An upright power board in a hi-fi hangs on its transformer's pins. Its rear end, where the mains enters, needs a rest under the lower edge that also stops it swaying.

Datum: the screw's axis and the top face of the steel floor; x outwards to the case's side (mm).

- Board: 1.6 thick, its middle plane at x 12.8, lower edge 22 above the floor. It is lowered in from above.
- Fixing: one 2.9 x 9.5 tapping screw from below, through 1 mm of floor.
- Steel side wall at x 26.
- Load: under 2 N of weight, plus sideways knocks in transport.
- Live mains tracks are close by, so the part must insulate and must not feed a flame.
- 100,000 a year.

Live tracks rule out a metal clip. ABS V0 insulates, is flame-rated and moulds in a straight pull with no slides.

A foot plate 12 mm wide and 2.5 mm thick links the screw to the post under the board. The post is 11 x 3 mm in section and rises to 28 mm. A slot 2 mm wide and 6 mm deep in its top takes the 1.6 mm board, so the edge rests at 22 mm and cannot sway far. A thin web crosses the post below the slot, so that it resists bending both ways without a thick section.

The screw enters 8.5 mm above the floor. Its boss is therefore 10 mm high, with the pilot hole running right through. The foot ends 6 mm short of the side wall.

CAD program (CadQuery, mm):

```python
"""Board support, in the case's coordinates: the screw's axis is at x = -68, y = 46, the floor's top face at z = 10, and the brief's x runs toward -x."""

import cadquery as cq

WALL = 2.5
DRAFT = 0.6
PILOT = 2.3
BOSS = 6
SHEET = 1
TRAY_Z = 9
FLOOR = TRAY_Z + SHEET
SUPPORT_Y, SUPPORT_SCREW = 46, (-68, 46)
PCB = 1.6
POWER_X, POWER_EDGE = -80, [(10, 32), (172, 32), (172, 85), (156, 85), (156, 128), (30, 128), (10, 105)]


def level(place, z):
    return cq.Workplane("XY", origin=(place[0], place[1], z))


x, seat = POWER_X - PCB / 2, POWER_EDGE[0][1]
top = FLOOR + WALL

foot = (
    level((x - 7, SUPPORT_Y - 6), FLOOR)
    .box(SUPPORT_SCREW[0] + 5 - (x - 7), 12, WALL, centered=False)
    .edges("|Z")
    .fillet(2)
)
post = level((x, SUPPORT_Y), top).rect(11, 3).extrude(seat + 6 - top, taper=DRAFT)
rib = level((x, SUPPORT_Y), top).rect(2, 10).extrude(seat - 2 - top, taper=DRAFT)
boss = level(SUPPORT_SCREW, top).circle((BOSS + 0.3) / 2).extrude(FLOOR + 10 - top, taper=DRAFT)

result = (
    foot.union(post)
    .union(rib)
    .union(boss)
    .copyWorkplane(level((x, SUPPORT_Y), seat + 6))
    .rect(PCB + 0.4, 6)
    .cutBlind(-6, taper=DRAFT)
    .copyWorkplane(level(SUPPORT_SCREW, FLOOR + 10))
    .circle((PILOT + 0.1) / 2)
    .cutBlind(-10, taper=DRAFT)
)
```
